Design the winding for one pole of a stepper motor. At 1 A it must give at least 40 ampere-turns, with no more than 0.45 Ω at 20 °C.

Take x outward from the motor axis along the pole, y across it, and z along the axis from mid-pole. The insulated core is 5.2 mm wide in y and 9.6 mm long in z, with 0.8 mm corner radii. Turns may lie between x = 12.3 and a round wall of radius 15.35 mm about the motor axis, and build up 1.9 mm at most. The wire's ends may pass from x = 12.0. The next pole is 45° away with the same winding, and a needle that comes in through the 1.05 mm opening between the pole shoes must still pass between the two.

The ends go to two Ø0.5 pins at x = 11.3, y = ±3.185, free between z = −5.7 and −6.9. The winding is moulded in at 150 °C and may reach 130 °C in use. The yearly need is 1.6 million.

Resistance and room together settle the wire: 0.28 mm copper, 0.3 mm over its enamel. The coil takes 1.47 m, so 0.0172 × 1.47/0.0616 = 0.41 Ω. With 0.25 mm copper it would be 0.52 Ω, over the limit. The enamel is solderable polyurethane of class 155: it bears the mould and the 130 °C, and the ends need no stripping.

It is needle wound straight onto the pole, to and fro in six layers at 0.31 mm pitch. The first two layers have 7.5 turns, the next two 7 and the last two 6.75, because the round wall leaves the outer layers less width. That makes 42.5 turns and 42.5 ampere-turns. The build is 1.88 mm, and about 1.3 mm stays open between neighbouring coils, more than the 1.05 mm through which the needle comes in.

The odd half turn brings the wire out on the other side of the pole, beside its second pin. Each end is wrapped twice round its pin, which holds it for soldering.

The part in CadQuery (millimetres):

```python
"""Coil. Round the pole on +x, z = 0 at mid-pole."""

import math
import cadquery as cq

SHEET = 0.5
POLE_SHEETS = 16
POLE_L = POLE_SHEETS * SHEET
POLE_W = 3.4
POLE_PLAY = 0.1
LINER_T = 0.8
CHEEK_X = 12.0
WIRE_D, WIRE_PITCH = 0.3, 0.31  # 0.28 copper under its enamel
LAYER_BENDS = (30, 30, 28, 28, 27, 27)
CORE_W = POLE_W + 2 * (POLE_PLAY + LINER_T)
FIRST_R = LINER_T + 0.18  # bends of the first layer
START_X, START_Y = CHEEK_X + WIRE_PITCH / 2, CORE_W / 2 - LINER_T + FIRST_R
END_X, END_Y = START_X + WIRE_PITCH, START_Y + (len(LAYER_BENDS) - 1) * WIRE_PITCH
PIN_D = 0.5
POST_H = 1.7
WRAPS, TIE_R, TIE_H = 2, PIN_D / 2 + WIRE_PITCH / 2, POST_H + 0.2
PIN_X, PIN_Y = 11.3, START_Y + TIE_R
COIL_START = (PIN_X, START_Y, -POLE_L / 2 - TIE_H - WRAPS * WIRE_PITCH)


def coil_moves():
    """The wire from pin to pin, as (straight length, turn about it, bend, radius, pitch). It runs to and fro on the pole, a layer each way."""
    rise = POLE_L + TIE_H - TIE_R
    moves = [(0, 0, 360 * WRAPS, TIE_R, WIRE_PITCH), (START_X - PIN_X - TIE_R, 90, 90, TIE_R, 0), (rise, 90, 90, FIRST_R, 4 * WIRE_PITCH)]
    corners = [(layer, bend) for layer, bends in enumerate(LAYER_BENDS) for bend in range(bends)]
    for k, (layer, bend) in enumerate(corners[1:], 1):
        straight, radius = (POLE_L, CORE_W - 2 * LINER_T)[k % 2], FIRST_R + layer * WIRE_PITCH
        if bend == 0:  # it rises onto the layer below
            moves.append((straight + WIRE_PITCH, 0, 90, radius - WIRE_PITCH, 0))
        else:
            moves.append((straight, 0, 90, radius, WIRE_PITCH * (-1) ** layer))
    to_pin = math.hypot(END_X - PIN_X, END_Y - PIN_Y)
    aim = math.degrees(math.atan2(END_X - PIN_X, END_Y - PIN_Y) - math.asin(TIE_R / to_pin))
    return moves + [(rise, -aim, 90, TIE_R, 0), (math.sqrt(to_pin ** 2 - TIE_R ** 2) - TIE_R, -90, 360 * WRAPS, TIE_R, -WIRE_PITCH)]


def section(place):
    circle = cq.Wire.makeCircle(WIRE_D / 2, cq.Vector(0, 0, 0), cq.Vector(0, 0, 1))
    return circle.moved(cq.Location(place))


def turned(way, about, angle):
    turn = cq.Location(cq.Vector(0, 0, 0), about, angle)
    return cq.Vector((turn * cq.Location(way)).toTuple()[0])


def sides(solid):
    return [face for face in solid.Faces() if face.geomType() != "PLANE"]


place, inward = cq.Plane(COIL_START, xDir=(0, 0, 1), normal=(1, 0, 0)), cq.Vector(0, 1, 0)
skin = [cq.Face.makeFromWires(section(place))]
for straight, turn, bend, radius, pitch in coil_moves():
    if straight:
        skin += sides(cq.Solid.extrudeLinear(section(place), [], place.zDir * straight))
    inward = turned(inward, place.zDir, turn)
    place = cq.Plane(place.origin + place.zDir * straight, place.xDir, place.zDir)
    axis = place.zDir.cross(inward)
    for _ in range(bend // 90):
        centre = place.origin + inward * radius
        steps = [cq.Plane(centre - turned(inward, axis, a) * radius + axis * (pitch * a / 360), turned(place.xDir, axis, a), turned(place.zDir, axis, a))
                 for a in range(0, 91, 15)]
        skin += sides(cq.Solid.makeLoft([section(step) for step in steps]))
        place, inward = steps[-1], -place.zDir
skin.append(cq.Face.makeFromWires(section(place)))
coil = cq.Solid.makeSolid(cq.Shell.makeShell(skin))

result = cq.Workplane(obj=coil)
```
